The lower link of an indicator stand's arm is a tube that also carries locking oil from the elbow to a cylinder. Take the cylinder's flat seal floor as zero. Its M16 x 1 socket opens at 12 mm; the elbow's seal floor is at 130.5 mm, and its M16 x 1 port opens at 122.5 mm. Both threads stop 1.5 mm short of their floors. An O-ring of 5.5 x 1.5 mm must seal on each floor at up to 40 MPa. Bending reaches 3.0 N m. Every gram loads the arm's joints, and every bit of oil adds knob travel and drift with temperature. Coolant splashes it, and 4,000 are wanted yearly.

Low weight with thread strength points to aluminium 6061-T6. The tube weighs about 68 g, against about 200 g in steel. A 3 mm hole 130 mm long is slow to drill, so the bar is extruded to order with its oil way, then cut, faced, threaded and anodised.

The outside is 16 mm throughout, the size of both threads. Bending gives only 3,000 / 316 = 9.5 MPa at the thread's root, and oil at 40 MPa about 43 MPa at the bore and 80 MPa around the end recesses. The 3 mm way holds 0.9 ml; a 6 mm way would hold four times as much.

Each end has a recess 8.5 mm across and 1.2 mm deep, which squeezes the 1.5 mm cord by 20% when the end seats on its floor. The threads are 13 and 9 mm long, 1 mm more than their sockets, and 0.7 mm chamfers start them.

CAD program (FreeCAD, mm):

```python
"""Lower tube. z runs toward the elbow; the cylinder's seal floor, the brief's zero, is at z = 31."""

import FreeCAD as App
import Part
from FreeCAD import Vector

GLAND = 1.2
OIL_D = 3
FACE_SEAL = 8.5
LOWER_LINK, LOWER_D, LOWER_SLEEVE = 170, 16, 43
SOCKET = 12
PORT_FLOOR = 8.5


link = LOWER_LINK
sleeve = LOWER_SLEEVE
d = LOWER_D

a, b = sleeve - SOCKET, link - PORT_FLOOR
tube = Part.makeCylinder(d / 2, b - a, Vector(0, 0, a))
rims = [e for e in tube.Edges if isinstance(e.Curve, Part.Circle)]
tube = tube.makeChamfer(0.7, rims)

tube = tube.cut(Part.makeCylinder(OIL_D / 2, b - a, Vector(0, 0, a)))
for z in (a, b - GLAND):
    tube = tube.cut(Part.makeCylinder(FACE_SEAL / 2, GLAND, Vector(0, 0, z)))

result = tube
Part.show(result)
```
